Vacuum reaches a slab-lifting tool through one thick hose from above. It has to pass into a valve group that hangs below. The part between them also holds both, and sits on the tool's cross beam.

Datum is the beam's centre line at its top face. The beam is 40 wide, with two M5 threads on that line, 24 apart. M5 x 60 screws are in stock.

The hose tail has a G1/2 thread, 9 long, a 27 hexagon and a ferrule 33 across. The valve group screws up into the part with a G1/2 thread, 9 long. Its body is 50 square, starts 45 below the beam's top and must pass in front of the beam. Fitters want places to connect a gauge.

The vacuum is 0.4 bar. One per machine, 60 a year.

Two threads, a passage and a foot fit into one solid block. It is sawn from 60 x 45 flat bar, 128 long, and drilled in a jig. 6061-T6 is light at the end of an arm and cuts clean threads.

The valve's thread is 78 in front of the beam's centre, which leaves 33 between its body and the beam. The hose enters from the top, 33 in front, so its ferrule leaves room for a key on the mounting screws.

A 14 bore, drilled from the front end, joins the two threads. It stops at the hose, short of the screw holes, and its mouth is tapped G3/8 for a plug. Two G1/8 ports in one side lead to the bore through 5 mm holes. They take a gauge and are otherwise plugged.

Two 5.5 holes run through the full 45, so the M5 x 60 screws reach 15 into the beam.

The part in CadQuery (millimetres):

```python
"""Manifold. The beam's centre line lies at x = 418 and its top face at z = 0; the front is toward -x."""

import math
import cadquery as cq

UP = (0, 0, 1)
DOWN = (0, 0, -1)
AHEAD = (1, 0, 0)
FAR = (0, 1, 0)
CLEAR = {4: 4.5, 5: 5.5, 6: 6.6, 8: 9, 10: 11, 12: 13.5, 16: 17.5, 20: 22}  # ISO 273 medium
G18 = (9.73, 0.907)
G38 = (16.66, 1.337)
G12 = (20.96, 1.814)
DRILL_POINT = 118


def tan(angle):
    return math.tan(math.radians(angle))


def drilled(d, depth, along, at):
    """A blind hole that ends in the drill's point."""
    return (
        cq.Workplane(cq.Plane(at, normal=along))
        .transformed(rotate=(90, 0, 0))
        .polyline([(0, 0), (d / 2, 0), (d / 2, depth), (0, depth + d / 2 / tan(DRILL_POINT / 2))])
        .close()
        .revolve(360, (0, 0), (0, 1))
    )


def tapped(size, depth, along, at):
    """A blind thread with the deeper hole of the drill that starts it."""
    d, pitch = size
    pilot = drilled(round(d - pitch + 0.01, 1), depth + round(2.5 * pitch + 0.5), along, at)
    return cq.Workplane(cq.Plane(at, normal=along)).circle(d / 2).extrude(depth).union(pilot)


POST_X = 418
MANIFOLD_X, MANIFOLD_W, MANIFOLD_H, GALLERY_Z, HOSE_X, VACUUM_VALVE_X = (308, 436), 60, 45, 27, 385, 340
MANIFOLD_SCREWS = [(POST_X, -12), (POST_X, 12)]
TEST_PORTS = [(x, -MANIFOLD_W / 2, GALLERY_Z) for x in (VACUUM_VALVE_X, HOSE_X)]  # plugged

manifold = (
    cq.Workplane("XY")
    .box(MANIFOLD_X[1] - MANIFOLD_X[0], MANIFOLD_W, MANIFOLD_H, centered=(True, True, False))
    .translate((sum(MANIFOLD_X) / 2, 0, 0))
    .cut(drilled(14, HOSE_X - MANIFOLD_X[0], AHEAD, (MANIFOLD_X[0], 0, GALLERY_Z)))
    .cut(tapped(G38, 11.5, AHEAD, (MANIFOLD_X[0], 0, GALLERY_Z)))
    .cut(tapped(G12, 14, DOWN, (HOSE_X, 0, MANIFOLD_H)))
    .cut(tapped(G12, 20, UP, (VACUUM_VALVE_X, 0, 0)))
)
for port in TEST_PORTS:
    manifold = manifold.cut(tapped(G18, 10, FAR, port)).cut(drilled(5, MANIFOLD_W / 2 - 4, FAR, port))

screw_holes = cq.Workplane("XY").pushPoints(MANIFOLD_SCREWS).circle(CLEAR[5] / 2).extrude(MANIFOLD_H)
manifold = manifold.cut(screw_holes)

result = manifold
```
